This gear sits on a servo's shaft and drives the wheel that turns a robot on its base. Distances run from the servo's mounting face.

- Wheel: 100 teeth, module 1.5, 20° pressure angle, hardened; its teeth lie from 21 to 37 mm. Shaft centres are 96 mm apart.
- Servo shaft: 22 mm diameter, shoulder at 20 mm, end at 37.5 mm, with an M6 thread in the end. Its key is 6 mm wide and stands 2.4 mm above the shaft.
- Torque 12 N m steady and 25 N m peak, in both directions; up to 5,000 rpm.
- Runs in grease, in a round room of 52 mm diameter.
- Play between the teeth must be small but never zero.
- 200 a year.

The centre distance fixes the teeth: 2 × 96 / 1.5 − 100 = 28. The tip diameter is 45 mm, well inside the room.

At peak the teeth carry 25 / 0.021 = 1.19 kN. Bending is mild, about 140 MPa, but contact pressure comes to some 715 MPa, too much for soft steel. The gear is therefore hobbed from 16MnCr5 and case-hardened, and its bore is ground afterwards so that it runs true.

It is 18 mm long and overlaps the wheel by 1 mm at each end. It also stands 0.5 mm past the shaft's end, so a washer and the M6 screw clamp the gear against the shoulder rather than bottoming on the shaft.

The keyway reaches 13.7 mm from the axis, 0.3 mm over the key, and leaves 5.1 mm of steel between its corners and the roots of the teeth. Each tooth is 0.08 mm thin for play, and the bore has 0.5 mm lead-ins.

CAD program (CadQuery, mm):

```python
"""J1 pinion."""

import math
import cadquery as cq

LEAD_IN = 0.5


def polar(radius, degrees):
    return radius * math.cos(math.radians(degrees)), radius * math.sin(math.radians(degrees))


def involute_teeth(plane, module, count, backlash):
    """The outline of a spur gear with 20 degree teeth, one of them on +x; each flank is the arc through root, pitch point and tip."""
    pitch, angle = module * count / 2, math.radians(20)
    base, root, tip = pitch * math.cos(angle), pitch - 1.25 * module, pitch + module
    half_at_base = (math.pi * module - 2 * backlash) / 4 / pitch + math.tan(angle) - angle

    def half(r):
        a = math.acos(min(base / r, 1))
        return math.degrees(half_at_base - (math.tan(a) - a))

    teeth = plane.moveTo(*polar(root, -half(root)))
    for k in range(count):
        middle = 360 * k / count
        rising, falling = ([polar(r, middle + side * half(r)) for r in (root, pitch, tip)] for side in (-1, 1))
        if k:
            teeth = teeth.lineTo(*rising[0])
        teeth = teeth.threePointArc(*rising[1:]).lineTo(*falling[2]).threePointArc(falling[1], falling[0])
    return teeth.close()


shaft_d, shoulder, end = 22, 20, 37.5
key = 6  # its width
KEY_HEIGHT = 0.4  # of the key's width, above the shaft
KEYWAY_ROOM = 0.3

GEAR_MODULE = 1.5
BACKLASH = 0.08
teeth = 28

width = end + 0.5 - shoulder
keyway_to = shaft_d / 2 + KEY_HEIGHT * key + KEYWAY_ROOM

back = cq.Workplane("XY", origin=(0, 0, shoulder))
gear = involute_teeth(back, GEAR_MODULE, teeth, BACKLASH).extrude(width)
gear = gear.faces(">Z").workplane().hole(shaft_d)

# lead-in at both ends of the bore
around_bore = cq.selectors.BoxSelector(
    (-shaft_d / 2 - 1, -shaft_d / 2 - 1, shoulder - 1), (shaft_d / 2 + 1, shaft_d / 2 + 1, end + 1.5), boundingbox=True
)
gear = gear.edges("%CIRCLE").edges(around_bore).chamfer(LEAD_IN)

keyway = (
    cq.Workplane("XY", origin=(0, 0, shoulder))
    .rect(keyway_to, key, centered=(False, True))
    .extrude(width)
)

result = gear.cut(keyway)
```
